A camera behind an ROV's dome pans and tilts, and this part links the two motions. From the point where the axes cross, the pan servo's horn lies below, between z −29 and −27.5, with its arm toward +x; the tilt servo's horn lies between x 18 and 19.5, with its arm pointing down. Both horns have a 7.2 mm hub, a 15 mm arm and an M2 screw on the axis. The camera's cradle is 35 mm wide, swings no lower than 24.5 mm below the tilt axis (20 mm over the pan horn's screw, whose head is 2 mm high), and turns at −x on a 4 mm shoulder screw with 5 mm of shoulder; it is lowered in from above. The moving parts weigh under 40 g, each servo stalls at 0.18 N m, the air is dry, and 60 are needed a year.

A U-shaped bracket reaches both servo axes with one piece. I print it in PA12 powder, since the horns' recesses are small and lie on two faces.

The arms stand 36 mm apart, which leaves 0.5 mm on each side of the cradle, and the base's top is at z −25, just below its swing. The pan horn's screw head stands 2 mm above the base, and the cradle passes 3 mm over it. Base and arms are 4 mm thick and 14 mm wide.

Each horn sits in a recess 1.5 mm deep with 0.2 mm of play. The horn's arm carries the torque, and the M2 screw only holds it in. Under a horn 2.5 mm of nylon is left. A horn's torque turns in the plane of that web and bends it on edge, which gives only 180 / (2.5 × 14² / 6) = 2.2 MPa. The tilt servo's stall also twists the base; taken as 14 × 2.5 mm throughout, it sees 180 × (3 + 1.8 × 2.5 / 14) / (14 × 2.5²) = 6.8 MPa of shear, about a quarter of the material's shear strength.

The recess for the tilt horn is open at the top, so the cradle with its servo drops straight in. The shoulder screw then goes through a 4.3 mm hole in the other arm and turns freely there.

The part in FreeCAD (millimetres):

```python
"""Camera yoke."""

import FreeCAD as App
import Part
from FreeCAD import Vector

CLEAR = {2: 2.4, 2.5: 2.9, 3: 3.4, 4: 4.5, 5: 5.5, 6: 6.6, 10: 10.2}
FIT = 0.2  # play a side round the servos' horns
HORN_T = 1.5
HORN = (7.2, 15)
YOKE_X, YOKE_T, YOKE_W, YOKE_Z = 18, 4, 14, -25
PIVOT_D = 4


def span(x, y, z):
    """A block between the given limits."""
    return Part.makeBox(x[1] - x[0], y[1] - y[0], z[1] - z[0], Vector(x[0], y[0], z[0]))


def horn_blank(play=0):
    """The horn's hub and its arm, which points to +x."""
    r = HORN[0] / 2 + play
    end = HORN[1] - HORN[0] / 2
    return Part.Face(Part.Wire([
        Part.LineSegment(Vector(0, -r, 0), Vector(end, -r, 0)).toShape(),
        Part.Arc(Vector(end, -r, 0), Vector(end + r, 0, 0), Vector(end, r, 0)).toShape(),
        Part.LineSegment(Vector(end, r, 0), Vector(0, r, 0)).toShape(),
        Part.Arc(Vector(0, r, 0), Vector(-r, 0, 0), Vector(0, -r, 0)).toShape(),
    ]))


PIVOT = Vector(0.5 - YOKE_X, 0, 0)

x0, r, bottom = -YOKE_X - YOKE_T, YOKE_W / 2, YOKE_Z - YOKE_T
sides = Part.makePolygon([
    Vector(x0, r, 0),
    Vector(x0, r, bottom),
    Vector(x0, -r, bottom),
    Vector(x0, -r, 0),
])
top = Part.Arc(Vector(x0, -r, 0), Vector(x0, 0, r), Vector(x0, r, 0)).toShape()
profile = Part.Face(Part.Wire(sides.Edges + [top]))
yoke = profile.extrude(Vector(2 * (YOKE_X + YOKE_T), 0, 0))

yoke = yoke.cut(span((-YOKE_X, YOKE_X), (-YOKE_W, YOKE_W), (YOKE_Z, YOKE_W)))
# the horns' arms key the yoke
yoke = yoke.cut(horn_blank(FIT).translated(Vector(0, 0, bottom)).extrude(Vector(0, 0, HORN_T)))
yoke = yoke.cut(span((YOKE_X, YOKE_X + HORN_T), (-HORN[0] / 2 - FIT, HORN[0] / 2 + FIT), (-HORN[1] - 0.5, YOKE_W)))
yoke = yoke.cut(Part.makeCylinder(CLEAR[2] / 2, YOKE_T, Vector(0, 0, bottom)))
yoke = yoke.cut(Part.makeCylinder(CLEAR[2] / 2, YOKE_T, Vector(YOKE_X, 0, 0), Vector(1, 0, 0)))
yoke = yoke.cut(Part.makeCylinder(PIVOT_D / 2 + 0.15, 2 * YOKE_T, PIVOT, Vector(-1, 0, 0)))

result = yoke.removeSplitter()
Part.show(result)
```
